Please design the lid over a servo motor's encoder. It keeps out dust and water jets (IP55) and comes off for service without unplugging the encoder's lead.

Heights are from the housing's flat rear face; x points to the cable side. The round circuit board is 46 mm across, with its top at 9 mm. Parts on it stand up to 7 mm high between x -9 and 17, 4 mm to the left of that and 1.5 mm to the right. A 0.8 mm gasket lies on the housing and should end at 0.6 mm. Four M2.5 threads sit at x ±24.8, y ±14.6.

The lead leaves at +x, 7 mm wide and up to 5 mm above the face. A cable hood is screwed over it with two M2 at y ±11, height 4.1, entering 4 mm. Keys for four flange screws, 8.5 mm across the heads, pass at x and y ±24.75. We need 5,000 a year.

The lid needs a stepped roof, screw bosses and a sealed rim, but no precise bores. That suits A380 die-cast to size, with only drilling, tapping and paint afterwards.

The roof is 2 mm thick and follows the board's parts in three levels, with ceilings 11.1, 13.6 and 17.1 mm above the housing. Only the middle pays for the tallest part. The corners are recessed to about 20 mm from each centre line, so the flange screws' heads and keys pass.

Collars 0.6 mm high stand round the four screws. They meet the housing and stop the gasket at its intended squeeze. The lead's notch is 9 mm wide and open to the rim, so the lid lifts straight off over the plugged-in lead.

Inner bosses back the two M2 threads, which end blind and keep the wall closed. The outer walls have 1 degree of draft.

The model, in CadQuery:

```python
"""Encoder cover. z runs to the rear from the motor's flange face; the housing's flat rear face lies at z = 77.4."""

import math
import cadquery as cq

SIDE = 60
LOBE_R = 1.5
COVER_Z = 78
DRAFT, CORE_DRAFT = 1, 3
PITCHES = {2: 0.4, 2.5: 0.45, 3: 0.5, 4: 0.7, 5: 0.8, 6: 1}
CLEAR = {2: 2.4, 2.5: 2.9, 3: 3.4, 4: 4.5, 5: 5.5, 6: 6.6}
TIE = (25.3, 15.2)
HOUSING_FILLET = 5
HOUSING_END = 77.4
COVER_SIDE, COVER_LOBES, COVER_WALL = 59.2, (40, 39.6), 2
COVER_STEPS, COVER_LEVELS = (-11.5, 20), (93, 96.5, 90.5)
COVER_ROOM_D, COVER_SCREW, COVER_SEAT_Z, COVER_SINK_D = 53.6, (24.8, 14.6), 87, 5.2
BOARD_D = 46
SQUEEZE_STOP_D = 4.6
HOOD_Z = 81.5
HOOD_SCREW_Y = 11
LEAD_NOTCH = (9, 6.7)
HOOD_THREAD = 4.6


def corners(x, y):
    return [(x, y), (-x, y), (-x, -y), (x, -y)]


def lean(height, angle=CORE_DRAFT):
    return height * math.tan(math.radians(angle))


HOUSING_SCREWS = corners(*TIE[::-1])
COVER_SCREWS = corners(*COVER_SCREW)
THIN_WALL_SPARE = 1.5  # pitches drilled past a thread that ends blind in a wall


def cones(points, z, r1, r2, height):
    """Upright cones standing on z at the points."""
    cone = cq.Solid.makeCone(r1, r2, height)
    return (
        cq.Workplane("XY", origin=(0, 0, z))
        .pushPoints(points)
        .eachpoint(lambda loc: cone.moved(loc), useLocalCoordinates=True)
    )


def cross(side, flat, ledge, inner):
    """The body's outline: a square whose corners are recessed for the flange screws."""
    return (
        cq.Sketch()
        .rect(flat, side)
        .rect(side, ledge)
        .clean()
        .vertices(cq.selectors.BoxSelector((-side / 2 + 1, -side / 2 + 1, -1), (side / 2 - 1, side / 2 - 1, 1)))
        .fillet(inner)
        .reset()
        .vertices(">X or <X or >Y or <Y")
        .fillet(LOBE_R)
        .reset()
    )


def core_size(d):
    return d - PITCHES[d]


def tapped(d, thread, spare=3):
    """A blind tapped hole from z = 0 downward, drilled so many pitches deeper."""
    core, depth = core_size(d), thread + spare * PITCHES[d]
    return (
        cq.Workplane("XZ")
        .polyline([
            (0, 0),
            (d / 2, 0),
            (d / 2, -thread),
            (core / 2, -thread),
            (core / 2, -depth),
            (0, -depth - lean(core / 2, 20)),
        ])
        .close()
        .revolve(360, (0, 0, 0), (0, 1, 0))
    )


HOOD_SCREWS = [(y, HOOD_Z) for y in (HOOD_SCREW_Y, -HOOD_SCREW_Y)]


def stepped_top(inset):
    """What lies above the cover's three levels, or above its ceiling."""
    (left, right), (low, high, lowest) = COVER_STEPS, [z - inset for z in COVER_LEVELS]
    left, right = left + inset, right - inset
    return (
        cq.Workplane("XZ")
        .polyline([
            (-SIDE, low),
            (left - lean(high - low), low),
            (left, high),
            (right - lean(high - lowest), high),
            (right, lowest),
            (SIDE, lowest),
            (SIDE, high + 5),
            (-SIDE, high + 5),
        ])
        .close()
        .extrude(SIDE, both=True)
        .edges("|Y")
        .filter(lambda e: abs(e.Center().x) < SIDE / 2)
        .fillet(1)
    )


COVER_H, LOBE_CORE, COVER_BOSS_D = max(COVER_LEVELS) + 1 - COVER_Z, (5.4, 10), 7.2  # cores and bosses


def cover_room():
    room = cones([(0, 0)], COVER_Z, COVER_ROOM_D / 2, COVER_ROOM_D / 2 - lean(COVER_H, 2.5), COVER_H)
    room = room.cut(stepped_top(COVER_WALL))
    room = room.union(
        cones(HOUSING_SCREWS, COVER_Z, LOBE_CORE[0] / 2, LOBE_CORE[0] / 2 - lean(LOBE_CORE[1]), LOBE_CORE[1])
    )
    neck = cq.Workplane("XY").center(-3, 0).rect(6, LOBE_CORE[0] - 0.4).extrude(LOBE_CORE[1], taper=CORE_DRAFT)
    for x, y in HOUSING_SCREWS:
        angle = math.degrees(math.atan2(y, x))
        room = room.union(neck.rotate((0, 0, 0), (0, 0, 1), angle).translate((x, y, COVER_Z)))
    room = room.cut(cones(COVER_SCREWS, COVER_Z, COVER_BOSS_D / 2, COVER_BOSS_D / 2 + lean(COVER_H), COVER_H))
    # the hood's screws end blind in these
    hood_bosses = [(COVER_SCREW[0] + 1, y) for y, _ in HOOD_SCREWS]
    room = room.cut(cones(hood_bosses, COVER_Z, 2.6, 2.6 + lean(COVER_H), COVER_H))
    ceiling = min(COVER_LEVELS) - COVER_WALL
    return (
        room.edges()
        .filter(lambda e: e.BoundingBox().zmin > ceiling - 0.1 and e.geomType() != "LINE")
        .fillet(0.8)
    )


def lead_notch(x):
    """Open to the rim, so that the cover lifts off over the plugged-in lead."""
    width, height = LEAD_NOTCH
    top = width / 2 - lean(height)
    return (
        cq.Workplane("YZ", origin=(x, 0, COVER_Z))
        .polyline([(-width / 2, 0), (width / 2, 0), (top, height), (-top, height)])
        .close()
        .extrude(SIDE)
        .edges("|X and >Z")
        .fillet(1.5)
    )


def collars(height, d=SQUEEZE_STOP_D):
    """Stand from the rim downward through a gasket, round the screws."""
    return cones(COVER_SCREWS, COVER_Z - height, d / 2 - lean(height), d / 2, height)


def cover_casting():
    casting = (
        cq.Workplane("XY", origin=(0, 0, COVER_Z))
        .placeSketch(cross(COVER_SIDE, *COVER_LOBES, HOUSING_FILLET))
        .extrude(COVER_H, taper=DRAFT)
        .cut(stepped_top(0))
    )
    casting = (
        casting.edges()
        .filter(
            lambda e: e.Center().z > min(COVER_LEVELS) - 0.1
            and math.hypot(e.Center().x, e.Center().y) > SIDE / 2 - 5
        )
        .fillet(0.8)
    )
    return (
        casting.cut(cover_room())
        .cut(lead_notch(BOARD_D / 2))
        .union(collars(COVER_Z - HOUSING_END))
        .cut(cones(COVER_SCREWS, COVER_SEAT_Z, COVER_SINK_D / 2, COVER_SINK_D / 2 + lean(7), 7))
    )


screw_holes = (
    cq.Workplane("XY", origin=(0, 0, HOUSING_END - 1))
    .pushPoints(COVER_SCREWS)
    .circle(CLEAR[2.5] / 2)
    .extrude(COVER_H + 2)
)
cover = cover_casting().cut(screw_holes)

hood_hole = tapped(2, HOOD_THREAD, THIN_WALL_SPARE).rotate((0, 0, 0), (0, 1, 0), 90)
for y, z in HOOD_SCREWS:
    cover = cover.cut(hood_hole.translate((COVER_SIDE / 2, y, z)))

result = cover
```
